In an underwater gripper, a screw moves this nut and the nut swings two finger levers. Datum: the screw's axis, x forward, at the line between the levers' pivots.

The screw is M6, stainless steel. Its thread ends 7.1 mm ahead of the datum, and a collar 10 mm across, 9.1 mm ahead, stops the nut. The pivots stand at y = ±22 mm, upright. Each lever reaches 13 mm inward and ends in an upright round knob, 7.6 mm across and 14 mm high, centred on the screw's height. The levers swing from 6.8° behind straight to 9.3° ahead, so the nut travels from -1.5 to +2.1 mm. The gear motor's face is 10 mm behind the datum.

The screw pushes with up to 2.15 kN, shared by both levers, and the thread must hold the grip without power. The space is flooded with sea water; the thread is greased. Quantity: six a year.

Sliding under load against a stainless screw in sea water calls for phosphor bronze, which does not seize on it. The body is sawn from square bar and milled.

It is 14 mm long. At full travel it stays 1.5 mm clear of the motor, and 12 to 14 turns of M6 carry the 2.15 kN at 20 MPa or less.

Each side has an upright 8 mm socket for a knob, with 0.2 mm of play all round. As the levers swing, the knobs' centres move between y = 9.0 and 9.17 mm, so the sockets sit at 9.1 mm. The body is 22 mm wide, which cuts the sockets open at the sides with a mouth of 7.0 mm. The lever's neck passes through it. Between socket and thread 2.1 mm of bronze remains.

Each knob presses with 1,075 N on 7.6 × 14 mm, about 10 MPa. The two levers also keep the nut from turning.

CAD program (CadQuery, mm):

```python
"""Grip nut. About the screw's axis x; each lever's knob sits in one of its sockets."""

import cadquery as cq

GRIP_SCREW = dict(d=6)
GRIP_NUT = dict(size=14, wide=22, socket=8, socket_y=9.1)

n = GRIP_NUT
result = (
    cq.Workplane("XY")
    .box(n["size"], n["wide"], n["size"])
    .faces(">Z")
    .workplane(centerOption="CenterOfMass")
    .rarray(1, 2 * n["socket_y"], 1, 2)
    .hole(n["socket"])
    .faces(">X")
    .workplane(centerOption="CenterOfMass")
    .hole(GRIP_SCREW["d"])
)
```
